- Job: close the front of a robot's forearm bearing housing, hold the front bearing in and carry the shaft seal.
- Datum: the housing's flat front face, at least 128 mm across; heights run forward from it.
- The bearing's outer ring (80 mm) lies in the housing under a shim of 72 × 80 mm, drawn flush with the face. At assembly the shim is chosen, in steps of 0.02 mm, to stand just proud of it. The part must press on that shim.
- Seal: 60 × 75 × 8 mm, lip on a 60 mm journal.
- The turning forearm, 120 mm across, begins at height 13.
- It carries a 4 mm zero mark on top, at height 18; this part needs the matching one.
- Load: the forearm's pull in a hard stop, about 650 N outward.
- Grease inside; welding dust and spatter outside.
- 1,500 a year.

The ring has to do three things in 13 mm of height: clamp, seal and clear the forearm. At 11 mm thick it leaves 2 mm to the turning part.

It is a plain body of revolution, so it is turned from 6061-T6 tube, then drilled and painted. From the front, a 75 mm bore 8 mm deep takes the seal flush. Behind it the bore narrows to 72 mm, and this 3 mm shoulder both stops the seal and covers the full width of the shim.

Six M5 screws on a 100 mm circle hold it. At 650 N each takes about 110 N, so their real work is an even clamp. Their heads sink into counterbores 6 mm deep, clear of the forearm. The outside is 120 mm, level with the forearm, with 1 mm chamfers. The zero mark is a 4 mm hole, 3 mm deep, at height 6 on top, midway between two screws.

The model, in FreeCAD:

```python
"""Seal ring. z runs forward along the forearm's axis and y points up; the housing's front face, height 0 in the brief, is at z = 295."""

import math
import FreeCAD as App
import Part
from FreeCAD import Vector


def polar(radius, angle, centre=(0, 0)):
    return centre[0] + radius * math.cos(math.radians(angle)), centre[1] + radius * math.sin(math.radians(angle))


def circle_of(count, diameter, start=0):
    return [polar(diameter / 2, start + 360 * k / count) for k in range(count)]


LEAD = 0.5
SYNC_MARK = (4, 3)  # a pair of these holes is in line across each joint at its zero, and takes the pins of the setting gauge
CLEAR = {3: 3.4, 4: 4.5, 5: 5.5, 6: 6.6, 8: 9, 10: 11}
COUNTERBORE = {3: 6.5, 4: 8, 5: 9.5, 6: 11, 8: 14}
NOSE_FRONT = 295
FOREARM_SEAL = (60, 75, 8)
SEAL_RING = (120, 306)
SEAL_RING_SCREWS = circle_of(6, 100)


def turned(profile):
    """A profile of (radius, height) revolved about the z axis."""
    points = [Vector(r, 0, z) for r, z in profile]
    face = Part.Face(Part.makePolygon(points + points[:1]))
    return face.revolve(Vector(0, 0, 0), Vector(0, 0, 1), 360)


def holes(spots, d, start, end):
    return [Part.makeCylinder(d / 2, abs(end - start), Vector(x, y, min(start, end))) for x, y in spots]


def counterbored(spots, size, top, seat, end):
    wide = holes(spots, COUNTERBORE[size], top, seat)
    narrow = holes(spots, CLEAR[size], seat, end)
    return [w.fuse(n) for w, n in zip(wide, narrow)]


def drilled(spot, direction, d, start, end):
    """A blind hole that ends in the drill's point."""
    body = Part.makeCylinder(d / 2, start - end, spot + direction * start, direction * -1)
    point = Part.makeCone(d / 2, 0, d / 2 * math.tan(math.radians(31)), spot + direction * end, direction * -1)
    return body.fuse(point)


def make_seal_ring():
    outside, top = SEAL_RING[0] / 2, SEAL_RING[1]
    seal, lip = FOREARM_SEAL[1] / 2, (FOREARM_SEAL[1] - 3) / 2
    seat = top - FOREARM_SEAL[2]
    lead = 1
    ring = turned([
        (lip, NOSE_FRONT),
        (outside - lead, NOSE_FRONT),
        (outside, NOSE_FRONT + lead),
        (outside, top - lead),
        (outside - lead, top),
        (seal + LEAD, top),
        (seal, top - LEAD),
        (seal, seat),
        (lip, seat),
    ])
    for hole in counterbored(SEAL_RING_SCREWS, 5, top, NOSE_FRONT + 5, NOSE_FRONT):
        ring = ring.cut(hole)
    return ring.cut(drilled(Vector(0, outside, top - 5), Vector(0, 1, 0), SYNC_MARK[0], 2, -SYNC_MARK[1]))


result = make_seal_ring()
Part.show(result)
```
